Shelf rails in a 60 °C drying cabinet hang on four uprights, two beside each side window. Users move the rails by hand, in steps of 20 mm or less.

Distances are from the window glass.
- The rails' backs lie 12.5 mm away. Each rail has two hooks: a neck 5 mm wide and 7.2 mm high, then a tongue that leaves 2.2 mm for the wall it grips. The hook's underside is flat for 1.5 mm from the rail's back, then slopes up.
- Below, the floor takes two M3 screws, 23 mm apart and 5.9 mm away. Above, 480.5 mm higher, a bar has a 3.8 mm hole 5.5 mm away, midway between the screws. The bar comes down over the upright.
- At floor and bar, a frame lip reaches out to 2.7 mm.
- The window slides down behind the fitted uprights. The gasket on its lower edge stands 0.6 mm proud of the glass, and its soft lips 2 mm.
- A half-drawn shelf puts 24 N down on a front hook and 11 N up on a rear one.
- Shelves sit 5 mm deep in each rail with 1 mm of side play. Pushed sideways, they must keep 2 mm on the far rail.
- Users must find equal levels left and right.
- 2,400 a year.

Tool-free steps call for a row of slots. This upright has 26 at 17.6 mm pitch. Each is 5.6 x 7.6 mm, so the 7.2 mm neck has only 0.4 mm of lift when a rear hook is pulled up. A front hook presses on the slot's edge with 24/(5 x 1.5) = 3.2 N/mm².

The body is a channel, 14 mm wide and 9 mm deep with 2 mm walls, open at the back for the tongues. It is moulded in PBT-GF30, which takes up hardly any water, so the slots stay level in damp and dry air.

The screw slots in the foot are open to the back, so the mould needs no slide. A 3.5 mm pin slides in the bar above, with a 1 mm gap under the bar for length.

Two pads at mid-height end 1 mm from the glass. That clears the passing gasket by 0.4 mm, and the pads' ramps fold its lips. A shelf pushed sideways there keeps nearly 3 mm on its far rail; other levels need a test. Without them the upright could bend 3.5 mm and leave 0.5 mm. A tick above every fifth slot helps to match levels.

The part in build123d (millimetres):

```python
"""Upright. Channel with 26 slots for the rails' hooks, a tick over every fifth, a forked foot and a pin at the top.

Y runs up from the floor; Z runs from the upright's back, 3.5 mm off the glass, into the cabinet.
UPRIGHT_X and UPRIGHT_SCREW_X count from the cabinet's middle, 145.5 mm from the glass; HEIGHT, BASE_TOP and LOWEST_LEVEL from the table.
"""

from build123d import *

HEIGHT = 630
BASE_TOP = 108
TUBE = 20
DRAFT = 0.6
SILL_TOP = BASE_TOP + TUBE
SHEET = 1.5
FLOOR_TOP = SILL_TOP + SHEET
CHAMBER_H = HEIGHT - TUBE - FLOOR_TOP
M3_CLEAR = 3.4
UPRIGHT_W, UPRIGHT_D, UPRIGHT_T, UPRIGHT_X, UPRIGHT_PARTING = 14, 9, 2, 133, 2
UPRIGHT_L = CHAMBER_H - 1  # clear of the top bar
UPRIGHT_FOOT, UPRIGHT_FOOT_T, UPRIGHT_SCREWS, UPRIGHT_SCREW_X = 32, 3, 23, 139.6
PIN_D = 3.5
PIN_L = 7
PAD_L, PAD_H, PAD_T, PAD_RAMP = 30, 2.5, 1.8, 20  # 1 short of the side glass
TICK, TICK_DEPTH, TICK_EVERY = (10, 1), 0.4, 5
RAIL_H = 10
HOOK_W = 5
HOOK_NECK = 7.2
SLOT, SLOTS, SLOT_PITCH, LOWEST_LEVEL = (HOOK_W + 0.6, HOOK_NECK + 0.4), 26, 17.6, 148.4
SLOT_ZS = [LOWEST_LEVEL + n * SLOT_PITCH + RAIL_H / 2 - HOOK_NECK for n in range(SLOTS)]
Y = Vector(0, 1, 0)
UP = (Align.CENTER, Align.CENTER, Align.MIN)
SIDES = (-1, 1)


def fork_slots():
    with BuildPart() as slots:
        with BuildSketch(Plane.ZX):
            with GridLocations(0, UPRIGHT_SCREWS, 1, 2):
                SlotCenterToCenter(2 * (UPRIGHT_X + UPRIGHT_D - UPRIGHT_SCREW_X), M3_CLEAR)
        extrude(amount=UPRIGHT_FOOT_T)
    return slots.part


with BuildPart() as upright:
    with BuildSketch(Plane.XY.offset(UPRIGHT_PARTING)) as outline:
        Rectangle(UPRIGHT_W, UPRIGHT_L, align=(Align.CENTER, Align.MIN))
        Rectangle(UPRIGHT_FOOT, UPRIGHT_FOOT_T, align=(Align.CENTER, Align.MIN))
    extrude(amount=UPRIGHT_D - UPRIGHT_PARTING, taper=DRAFT)
    extrude(outline.sketch, -UPRIGHT_PARTING, taper=DRAFT)
    with Locations(Plane((0, UPRIGHT_L - 1, UPRIGHT_PARTING), z_dir=Y)):
        Cylinder(PIN_D / 2, PIN_L + 1, align=UP)
    chamfer(upright.faces().sort_by(Axis.Y)[-1].edges(), 2, 1)
    with BuildSketch():
        with Locations((0, UPRIGHT_L / 2)):
            RectangleRounded(UPRIGHT_W - 2 * UPRIGHT_T, UPRIGHT_L - 2 * UPRIGHT_FOOT_T, 1)
    extrude(amount=UPRIGHT_D - UPRIGHT_T, taper=DRAFT, mode=Mode.SUBTRACT)
    with BuildSketch(Plane.XY.offset(UPRIGHT_D)):
        with Locations([(0, z - FLOOR_TOP) for z in SLOT_ZS]):
            Rectangle(*SLOT, align=(Align.CENTER, Align.MIN))
    extrude(amount=-UPRIGHT_T, mode=Mode.SUBTRACT)
    with BuildSketch(Plane.XY.offset(UPRIGHT_D)):
        with Locations([(0, z + (SLOT[1] + SLOT_PITCH) / 2 - FLOOR_TOP) for z in SLOT_ZS[TICK_EVERY - 1::TICK_EVERY]]):
            Rectangle(*TICK)
    extrude(amount=-TICK_DEPTH, mode=Mode.SUBTRACT)
    with BuildSketch(*[Plane.YZ.offset(s * (UPRIGHT_W - UPRIGHT_T) / 2) for s in SIDES]):  # pads that back it against the glass
        with Locations((UPRIGHT_L / 2, 0)):
            Trapezoid(PAD_L, PAD_H, PAD_RAMP, rotation=180, align=(Align.CENTER, Align.MIN))
    extrude(amount=PAD_T / 2, both=True)
    add(fork_slots(), mode=Mode.SUBTRACT)

result = upright.part
```
